- Four of these hold an underwater thruster's pod to its mounting plate: 2,000 a year.
- Datum: the pod's lug face. The plate's face is 50 mm above it, and parallel.
- Both faces have a socket 6.05 mm across and 3 mm deep.
- Below the lower socket: a 3.2 mm hole for an M3 screw, which reaches 8 mm past the socket's floor. Above the upper one: a 4.3 mm hole for an M4 screw, which reaches 9 mm past it.
- Load on each: 175 N sideways, either way, with both ends held square, and about 70 N along its length.
- Sea water flows past.

With both ends held, the moment at each face is 175 x 50/2 = 4.4 N m. The weakest section lies at the upper face, where the M4 thread hollows the post: 257 MPa at 6 mm diameter. Annealed 316 yields near 205 MPa and would bend. Cold-drawn 316 yields at 400 MPa, so I use drawn bar at its own diameter and leave the outside uncut.

The length is 56 mm, the gap plus 3 mm in each socket. The ends are faced and get a chamfer of only 0.1 mm, so nearly the full diameter stands in the socket.

The foot is tapped M3 for 9 mm and the head M4 for 10.5 mm, each deeper than its screw reaches. On the lathe the work is only facing, drilling and tapping at both ends, which suits 2,000 a year. Then the posts are tumbled and passivated.

CAD program (FreeCAD, mm):

```python
"""Post, foot down. z = 0 is its lower end, on the socket's floor; the pod's lug face is at z = 3."""

import FreeCAD as App
import Part
from FreeCAD import Vector

POST_D, POST_GAP, POST_EDGE = 6, 50, 0.1  # cold-drawn bar, which yields at 400 MPa; the gap is between lug and plate
SOCKET_L = 3
POST_L = POST_GAP + 2 * SOCKET_L
M4_D = 4
M4_PITCH = 0.7
POST_HEAD_HOLE, POST_FOOT_HOLE = (M4_D, M4_PITCH, 10.5, 13), (3, 0.5, 9, 11)


def blind_thread(d, pitch, tapped, drilled):
    """The room of a blind tapped hole below z = 0, with the drill's point."""
    core = d - pitch
    point = Part.makeCone(0, core / 2, 0.3 * core, Vector(0, 0, -drilled - 0.3 * core))
    drill = Part.makeCylinder(core / 2, drilled - tapped, Vector(0, 0, -drilled))
    thread = Part.makeCylinder(d / 2, tapped, Vector(0, 0, -tapped))
    return thread.multiFuse([drill, point]).removeSplitter()


post = Part.makeCylinder(POST_D / 2, POST_L)
post = post.makeChamfer(POST_EDGE, [e for e in post.Edges if isinstance(e.Curve, Part.Circle)])
post = post.cut(blind_thread(*POST_HEAD_HOLE).translated(Vector(0, 0, POST_L)))
post = post.cut(blind_thread(*POST_FOOT_HOLE).rotated(Vector(0, 0, 0), Vector(1, 0, 0), 180))

result = post
Part.show(result)
```
